A drone's folding arms are locked by turning an aluminium sleeve with a thread inside. The operator needs something to hold, with wet or gloved hands: that is this piece. It stays on its sleeve for good and passes on 4 N m.

Along the arm from the sleeve's mouth (z = 0), the sleeve is 36.2 mm across up to z = 9, tapers to 34 mm by z = 10.1, and ends at z = 29.5. Its end face has three 2.5 mm holes, 2 mm deep, on a radius of 13.7 mm, and a 22.5 mm mouth.

The arm's 21 mm neck and tube run on through it. At z = 31.2 the neck carries an O-ring of 1.5 mm cord in a groove with a 19.2 mm floor. This piece must close on that ring, squeezed by 20%, to keep rain out of the fold. When unlocked, sleeve and grip slide off along the tube. We need 6,000 a year.

Three things are wanted: grip, torque into the sleeve, and a seal on the neck. Glass-filled nylon, moulded over cores from both ends, gives all three without machining.

The bore follows the sleeve with room for adhesive. Three pegs of 2.3 mm enter the holes in the sleeve's end. Should the bond fail, 4 N m puts 97 N on each peg, or 23 MPa in shear.

Past the sleeve the bore narrows to the seal's land. A 1.5 mm cord squeezed by 20% is 1.2 mm high, so the land is 19.2 + 2 x 1.2 = 21.6 mm across. It runs from about z = 30 to 34, on both sides of the ring, and still passes the 21 mm tube. A cone leads the ring in. The last 3 mm open to a 24.6 mm recess.

Outside, the grip is 40.5 mm across and 37 mm long, rounded down at its far end. Twenty grooves along it, about 1 mm deep, give the fingers hold and leave about 1 mm of wall over the sleeve's band.

CAD program (FreeCAD, mm):

```python
"""Arm collar. The ribbed grip, pegged and bonded on the lock sleeve. Its neck is the seal's land."""

import math
import FreeCAD as App
import Part
from FreeCAD import Vector

DRAFT = 1.0
GLUE = 0.1  # bond line
PLUG_SHOULDER = 115.5
SEAL_LAND = 21.6
LOCK_SLEEVE_OD = 34
LOCK_SLEEVE_BAND = 36.2
LOCK_SLEEVE_BAND_LONG = 9
LOCK_SLEEVE_FLANGE = 2
GRIP_PEGS, GRIP_PEG_R, GRIP_PEG_D = 3, 13.7, 2.5  # they key the collar to its sleeve
ARM_COLLAR_START = 88
ARM_COLLAR_END = 125
ARM_COLLAR_D = 40.5
COLLAR_RECESS_D, COLLAR_RECESS_DEEP = 24.6, 3
COLLAR_GROOVES = [16, 42, 60, 72, 84]  # degrees from the top, mirrored all round


def slope(degrees):
    return math.tan(math.radians(degrees))


def polar(radius, degrees):
    return radius * math.cos(math.radians(degrees)), radius * math.sin(math.radians(degrees))


def ring_of(radius, count, first=0):
    return [polar(radius, first + 360 * k / count) for k in range(count)]


def outline(z, corners):
    """A closed wire at height z through corners (x, y) or (x, y, radius)."""
    points = [Vector(c[0], c[1], z) for c in corners]
    bends = []
    for k, corner in enumerate(corners):
        p = points[k]
        if len(corner) < 3:
            bends.append((p,))
            continue
        radius = corner[2]
        back = (points[k - 1] - p).normalize()
        ahead = (points[(k + 1) % len(points)] - p).normalize()
        half = back.getAngle(ahead) / 2
        inward = (back + ahead).normalize()
        reach = radius / math.tan(half)
        middle = p + inward * (radius / math.sin(half) - radius)
        bends.append((p + back * reach, middle, p + ahead * reach))
    edges = []
    for k, bend in enumerate(bends):
        if len(bend) == 3:
            edges.append(Part.Arc(*bend).toShape())
        edges.append(Part.LineSegment(bend[-1], bends[(k + 1) % len(bends)][0]).toShape())
    return Part.Wire(edges)


def both_sides(half):
    """A symmetric outline from its corners at x >= 0."""
    return [*half, *[(-c[0], *c[1:]) for c in half[::-1] if c[0]]]


def lofted(*sections):
    """A straight-sided solid through sections (z, corners)."""
    return Part.makeLoft([outline(*section) for section in sections], True, True)


def post(at, z0, z1, d, draft=DRAFT):
    """A boss or core pin that stands on z0 and is d across at its free end z1."""
    height = abs(z1 - z0)
    return Part.makeCone(d / 2 + height * slope(draft), d / 2, height, Vector(*at, z0), Vector(0, 0, z1 - z0))


def collar(d, inside):
    """A ribbed nut with its mouth on z = 0, round a bore of corners (radius, z)."""
    r, long = d / 2, inside[-1][1]
    profile = [*inside, (r - 6, long), (r - 4.2, long - 2.2), (r - 3.4, long - 3.4), (r - 2, long - 4.2), (r - 0.35, long - 7), (r, 0)]
    points = [Vector(x, 0, z) for x, z in profile]
    nut = Part.Face(Part.makePolygon(points + points[:1])).revolve(Vector(0, 0, 0), Vector(0, 0, 1), 360)
    groove = lofted((1.5, both_sides([(0.5, r - 0.9, 0.6), (1.1, r + 0.5)])), (long - 3, both_sides([(0.9, r - 1.5, 1), (1.5, r + 0.5)])))
    return nut.cut([groove.rotated(Vector(0, 0, 0), Vector(0, 0, 1), half + way * angle) for angle in COLLAR_GROOVES for way in (-1, 1) for half in (0, 180)])


LOCK_SLEEVE_LONG = PLUG_SHOULDER + LOCK_SLEEVE_FLANGE - ARM_COLLAR_START

long, band, body, land, end = ARM_COLLAR_END - ARM_COLLAR_START, LOCK_SLEEVE_BAND / 2 + GLUE / 2, LOCK_SLEEVE_OD / 2 + GLUE / 2, SEAL_LAND / 2, LOCK_SLEEVE_LONG
floor, step = long - COLLAR_RECESS_DEEP, LOCK_SLEEVE_BAND_LONG + 0.3
inside = [(band + 0.12, 0), (band, step), (body + 0.24, step + 1), (body, end), (land + 0.4, end), (land + 0.02, end + 0.7), (land - 0.03, floor),
          (COLLAR_RECESS_D / 2, floor), (COLLAR_RECESS_D / 2 + 0.1, long)]
grip = collar(ARM_COLLAR_D, inside)
grip = grip.fuse([post(at, end, end - 1.6, GRIP_PEG_D - 0.2) for at in ring_of(GRIP_PEG_R, GRIP_PEGS)])

result = grip
Part.show(result)
```
